A hydraulic cylinder lies along the top of a boom tube, and its fixed end is pinned between two lugs that stand on the tube's upper wall. The cylinder's eye is 42 mm wide and the gap between the lugs is 44 mm; the pin is 30 mm, with its axis 105 mm above the wall. Pushing or pulling, the cylinder loads each lug with up to 19.4 kN along the boom. The wall below is only 6 mm thick, so the load should enter it over a good length. Count on 120 lugs a year and outdoor use.

With the pin 105 mm up, the lug is a short cantilever: 19.4 kN × 105 mm = 2.04 kN m at its foot. Its own strength is not the difficulty. The thin wall underneath is, since it must take that moment as a push at one end of the foot and a pull at the other.

I therefore spread the foot to 140 mm and let the edges run in tangents up to a 34 mm radius round the pin. In 12 mm S355 the foot has 12 × 140² / 6 = 39,200 mm³ and sees 52 MPa. The pin presses with 19,400 / (30 × 12) = 54 MPa. Local bending of the tube's wall remains to be tested with the cylinder stalled.

The plate is laser-cut. Its 30 mm hole is finished after welding, in line with the second lug.

The model, in FreeCAD:

```python
"""Telescope lug."""

import math

import FreeCAD as App
import Part
from FreeCAD import Vector

BOOM_Y = 120
OUTER_H = 150
CHEEK_T = 12
TELESCOPE_BASE = (290, 300)
TELESCOPE_RAM_PIN = 30


def polar(r, angle, at=(0, 0)):
    return (at[0] + r * math.cos(math.radians(angle)), at[1] + r * math.sin(math.radians(angle)))


def bearing_to(a, b):
    return math.degrees(math.atan2(b[1] - a[1], b[0] - a[0]))


def tangent(point, centre, r, hand):
    """Where a line from a point touches a circle; hand 1 passes it on the left."""
    return polar(r, bearing_to(centre, point) - hand * math.degrees(math.acos(r / math.dist(point, centre))), centre)


def lug(left, right, centre, r):
    """An ear from a base line to a round end."""
    a, b = Vector(*left, 0), Vector(*tangent(left, centre, r, 1), 0)
    c, d = Vector(*tangent(right, centre, r, -1), 0), Vector(*right, 0)
    top = Vector(centre[0], centre[1] + r, 0)
    curves = [Part.LineSegment(a, b), Part.Arc(b, top, c), Part.LineSegment(c, d), Part.LineSegment(d, a)]
    return Part.Face(Part.Wire([curve.toShape() for curve in curves]))


half_base = 70
height = TELESCOPE_BASE[1] - BOOM_Y - OUTER_H / 2
r = 34
pin = TELESCOPE_RAM_PIN
t = CHEEK_T

profile = lug((-half_base, -height), (half_base, -height), (0, 0), r)
plate = profile.translated(Vector(0, 0, -t / 2)).extrude(Vector(0, 0, t))
plate = plate.cut(Part.makeCylinder(pin / 2, t + 2, Vector(0, 0, -t / 2 - 1)))

result = plate
Part.show(result)
```
